Behind the ear, a bare 1.4 mm spring wire would cut into the skin. Design the cover for it, in the same streaked red as the spectacle's front.

From where the cover starts, the wire runs 12 mm straight, turns 41 degrees at 20 mm radius, then runs 27.2 mm straight and ends. The finished temple should reach about 10 mm past the wire's end. Left and right wires have this same flat curve.

The cover must stay on when the glasses are pulled off by it, yet an optician must be able to replace it, and to rebend it together with the wire. It lives with sweat, hair products and body heat. We need 40,000 a year.

Acetate gives the streaked red, and softens when warmed, which serves both the rebending and the replacing. The cover is a sleeve made from tube, bent warm to the wire's curve. Because it is bent in one plane, the same piece fits either side.

It is 3 mm outside with a 1.39 mm bore, which leaves a wall of 0.8 mm round the wire. The bore is a hair under the wire's 1.4 mm: pushed on warm, the sleeve shrinks tight as it cools, and the ear bend then locks it. Warming it again lets it be pulled off. The mouth has a 0.5 mm chamfer, so no sharp edge meets the skin.

Past the wire's end the tube is pressed shut. Its two walls make a paddle 1.6 mm thick, which is trimmed to 3.5 mm wide and rounded at the end. A 3.6 mm neck leads into the 6 mm paddle, 9.6 mm in all.

CAD program (CadQuery, mm):

```python
"""Temple tip. From its mouth along z, bending toward x: a round sleeve that ends in a closed paddle."""

import math

import cadquery as cq

TIP_LEAD, TIP_DROP = 12, 27.2
EAR_BEND, EAR_R = 41, 20
TIP_D, TIP_BORE, TIP_MOUTH = 3, 1.39, 0.5  # an acetate sleeve: warmed, it is pushed on the wire and pulls off again
PADDLE_L, PADDLE_H = 6, 3.5  # its end is pressed shut warm, then trimmed and tumbled round
PADDLE_T, NECK_L = TIP_D - TIP_BORE, 1.2 * TIP_D


def on_bend(angle):
    """The x and z of the centre line where it has bent by angle."""
    a = math.radians(angle)
    return EAR_R * (1 - math.cos(a)), TIP_LEAD + EAR_R * math.sin(a)


sin, cos = math.sin(math.radians(EAR_BEND)), math.cos(math.radians(EAR_BEND))
bend_x, bend_z = on_bend(EAR_BEND)
neck_x, neck_z = bend_x + TIP_DROP * sin, bend_z + TIP_DROP * cos


def bent_wire(d):
    path = (
        cq.Workplane("XZ")
        .moveTo(0, 0)
        .lineTo(0, TIP_LEAD)
        .threePointArc(on_bend(EAR_BEND / 2), (bend_x, bend_z))
        .lineTo(neck_x, neck_z)
    )
    return cq.Workplane("XY").circle(d / 2).sweep(path)


neck = cq.Plane(origin=(neck_x, 0, neck_z), xDir=(cos, 0, -sin), normal=(sin, 0, cos))
end = cq.Plane(
    origin=neck.toWorldCoords((0, 0, NECK_L + PADDLE_L - PADDLE_H / 2)),
    xDir=neck.xDir,
    normal=neck.zDir,
)

sleeve = bent_wire(TIP_D).faces("<Z").edges().chamfer(TIP_MOUTH)

transition = (
    cq.Workplane(neck)
    .slot2D(TIP_D + 0.01, TIP_D)
    .workplane(offset=0.4 * NECK_L)
    .slot2D(PADDLE_H, TIP_D + 0.4 * (PADDLE_T - TIP_D))
    .workplane(offset=0.6 * NECK_L)
    .slot2D(PADDLE_H, PADDLE_T)
    .loft(ruled=True)
)

paddle = cq.Workplane(end).slot2D(PADDLE_H, PADDLE_T).extrude(PADDLE_H / 2 - PADDLE_L)

flat = (PADDLE_H - PADDLE_T) / 2
round_end = (
    cq.Workplane(end)
    .moveTo(0, -PADDLE_T / 2)
    .lineTo(flat, -PADDLE_T / 2)
    .threePointArc((PADDLE_H / 2, 0), (flat, PADDLE_T / 2))
    .lineTo(0, PADDLE_T / 2)
    .close()
    .revolve(180, (0, 0), (0, -1))
)

result = sleeve.union(transition).union(paddle).union(round_end).cut(bent_wire(TIP_BORE))
```
